The hull of a tracked robot is closed by two deck plates that meet in a seam across it, and this part carries both edges and the foam gasket under them, between side plates whose inner faces are 244 mm apart. From the middle of its top face, the decks' M3 screws come down 3 mm ahead of and behind the seam, 60 mm to each side, and each side plate offers two M4 countersunk screws, 5 mm ahead and behind and 5 mm below the top. A load of 600 N may be set down right on the seam, the boards and wiring below want as much room as possible, and the yearly need is 100.

Flat bar of 20 x 10 mm in 6061 already has the right section, so the mill only cuts it to 244 mm, and a jig places the threads.

The 20 mm width gives each deck 10 mm to rest on. The height follows from the load: 600 N in the middle of 244 mm bends it with 36.6 Nm, and 36,600 / (20 × 10² / 6) = 110 MPa, against a yield of 276. That counts the ends as free to tilt; two screws at each end make it stiffer.

The end threads are M4 and 11.2 mm deep, halfway down the bar. Two screws at each end also keep the beam from rolling when only one deck is loaded. The four M3 threads are blind, 5.5 mm deep, so no water follows the screws into the hull.

The model, in CadQuery:

```python
"""Cross beam. Under the seam of the decks; its top is z = 0."""

import cadquery as cq

HULL_Y = 122
BEAM_W, BEAM_H = 20, 10
WALL_SCREWS_Y = (-60, 60)
DECK_EDGE = 3
PITCH = {2.5: 0.45, 3: 0.5, 4: 0.7, 5: 0.8, 6: 1, 8: 1.25, 10: 1.5, 12: 1, 16: 1, 18: 1, 35: 1.5, 36: 1.5}


def tapped(body, plane, points, size, depth):
    """Blind threads, with the tap drill two pitches deeper."""
    return (
        body.copyWorkplane(cq.Workplane(plane))
        .pushPoints(points)
        .hole(size, depth)
        .pushPoints(points)
        .hole(size - PITCH[size], depth + 2 * PITCH[size])
    )


BEAM_SCREWS = [(-BEAM_W / 4, 0), (BEAM_W / 4, 0)]

beam = cq.Workplane("XY").box(BEAM_W, 2 * HULL_Y, BEAM_H).translate((0, 0, -BEAM_H / 2))
beam = tapped(beam, cq.Plane.XY(), [(s * DECK_EDGE, y) for s in (-1, 1) for y in WALL_SCREWS_Y], 3, 5.5)
for s in (-1, 1):
    end = cq.Plane(origin=(0, s * HULL_Y, -BEAM_H / 2), xDir=(1, 0, 0), normal=(0, s, 0))
    beam = tapped(beam, end, BEAM_SCREWS, 4, 11.2)

result = beam
```
